- Job: carries one drive wheel unit under the chassis of a self-driving floor scrubber.
- Datum: the wheel axis, 100 mm above the floor.
- Above: flat steel chassis plate, underside 135 mm over the axis.
- Wheel unit: enters from outside. Its motor is 108 mm across; behind its flange is a spigot 110 mm in diameter and 8 mm long. The flange is 8 mm thick and takes six M6 × 16 screws on a 132 mm circle, one straight above the axis.
- Loads per wheel: 950 N upward, 36 mm outside the flange's seat; 400 N sideways at the floor when turning; 78 N m peak drive torque.
- Room: a moving scrub deck begins about 110 mm ahead of the axis. Behind, a 4 mm plastic cover lies against the underside of the chassis plate from 69 mm behind the axis. Keep at least 20 mm off the floor.
- Wet floors with detergent.
- 800 a year, the same piece left and right.

The part is a flat plate hanging from the chassis, so it is laser cut from 8 mm S235, tapped, welded along its top and powder coated. Eight millimetres matches the spigot's length and gives the M6 × 16 screws 8 mm of thread behind the flange.

The bore is 110.3 mm: it locates the spigot and lets the 108 mm motor through from outside.

The plate is 160 mm wide at the axis, which leaves about 50 mm of steel beside the bore. There the moment is 950 × 40 + 400 × 100 = 78,000 N mm on 50 × 8²/6 = 530 mm³, or 147 MPa, without counting the flange. At the 136 mm weld line it is 132,000/1,451 = 91 MPa.

The lower edge is 24 mm off the floor, with its corners cut back. That leaves 7 mm of steel under the lowest thread: its centre stands 10 mm from the edge, where 1.5 × 6 = 9 mm is usual. An edge at 28 mm would miss that by 3 mm and leave only 3 mm of steel there, and 24 mm still keeps clear of the 20 mm limit.

The part in build123d (millimetres):

```python
"""Wheel cheek, drawn flat: x runs to the machine's rear and y up from the floor; the wheel axis stands at x = 180, y = 100."""

from build123d import *

BASE_TOP = 235
AXLE_Y = 180
WHEEL_D = 200
CHEEK_T = 8
FLANGE_PCD = 132
SPIGOT_D = 110


def outline(*corners, r=0, plane=Plane.XY):
    """The outline through corners (u, v) or (u, v, radius), the others rounded by r."""
    face = Face(Wire.make_polygon([c[:2] for c in corners]))
    for corner in corners:
        if radius := corner[2] if len(corner) > 2 else r:
            face = face.fillet_2d(radius, [face.vertices().sort_by_distance(corner[:2])[0]])
    return plane * (face if face.normal_at().Z > 0 else -face)


with BuildPart() as cheek:  # its lower edge leaves 7 of steel under the lowest thread
    extrude(outline((AXLE_Y - 80, BASE_TOP), (AXLE_Y - 80, 78, 30), (AXLE_Y - 48, 24, 20), (AXLE_Y + 48, 24, 20), (AXLE_Y + 80, 78, 30), (AXLE_Y + 80, 135, 30),
                    (AXLE_Y + 56, 200, 30), (AXLE_Y + 56, BASE_TOP)), CHEEK_T)
    with Locations((AXLE_Y, WHEEL_D / 2)):
        Hole(SPIGOT_D / 2 + 0.15)
        with PolarLocations(FLANGE_PCD / 2, 6, 90):
            Hole(6 / 2)

result = cheek.part
```
